Crumbs and dust must not fall through the 24 mm panel hole round an arcade joystick's 10 mm shaft. This part lies loose on top of the 3 mm panel, whose underside is 4.5 mm above the stick's pivot, and moves with the shaft as it leans up to 14.5 degrees in any direction. It must keep the hole covered throughout without holding the stick back, and there is about 23 mm of free height below the ball. It needn't be watertight; 60,000 are needed each year.

A thin disc that slides is enough, since only dust has to be kept out. It is moulded in ABS, 38 mm across and 1 mm thick. At full lean the shaft drags it about 2.6 mm off centre, and 19 - 2.6 - 12 = 4.4 mm still overlaps the panel.

The shaft touches it only in a short land, 0.8 mm high, at the top of a 3 mm collar. Leaning at 14.5 degrees the shaft needs 10 / cos 14.5° + 0.8 x tan 14.5° = 10.5 mm there, so the bore is 10.6 mm. Below the land it flares to 12.2 mm, because a straight bore of that height would pinch the leaning shaft. The collar tapers from 15 to 13 mm, and its outer top edge is rounded.

The part in OpenSCAD (millimetres):

```openscad
// Dust washer.

$fn = 96;

DUST_D = 38;
DUST_T = 1;
COLLAR_H = 3;
COLLAR_D = 13;
COLLAR_FOOT_D = 15;
DUST_BORE = 10.6;
DUST_LAND = 0.8;        // the bore opens downward so that the shaft can lean
DUST_FLARE_D = 12.2;

function slope(height, angle) = height * tan(angle);

// Arc of radius r that rounds the corner p between its neighbours a and b
function fillet(a, p, b, r, steps = 12) =
    let (
        u = (a - p) / norm(a - p),
        v = (b - p) / norm(b - p),
        half = acos(u * v) / 2,
        inward = (u + v) / norm(u + v),
        centre = p + inward * r / sin(half),
        middle = atan2(-inward[1], -inward[0]),
        sweep = sign(cross(p - a, b - p)) * (90 - half)
    )
    [for (i = [0 : steps])
        let (angle = middle + sweep * (2 * i / steps - 1))
        centre + r * [cos(angle), sin(angle)]];

module washer() {
    rim_foot = [DUST_D / 2, 0];
    rim_top = [DUST_D / 2 - slope(DUST_T, 3), DUST_T];
    collar_foot = [COLLAR_FOOT_D / 2, DUST_T];
    collar_top = [COLLAR_D / 2, COLLAR_H];
    bore_top = [DUST_BORE / 2, COLLAR_H];

    rotate_extrude()
        polygon(concat(
            [[DUST_FLARE_D / 2, 0], rim_foot],
            fillet(rim_foot, rim_top, collar_foot, DUST_T / 2),
            fillet(rim_top, collar_foot, collar_top, DUST_T / 2),
            fillet(collar_foot, collar_top, bore_top, DUST_T / 2),
            [bore_top, [DUST_BORE / 2, COLLAR_H - DUST_LAND]]
        ));
}

washer();
```
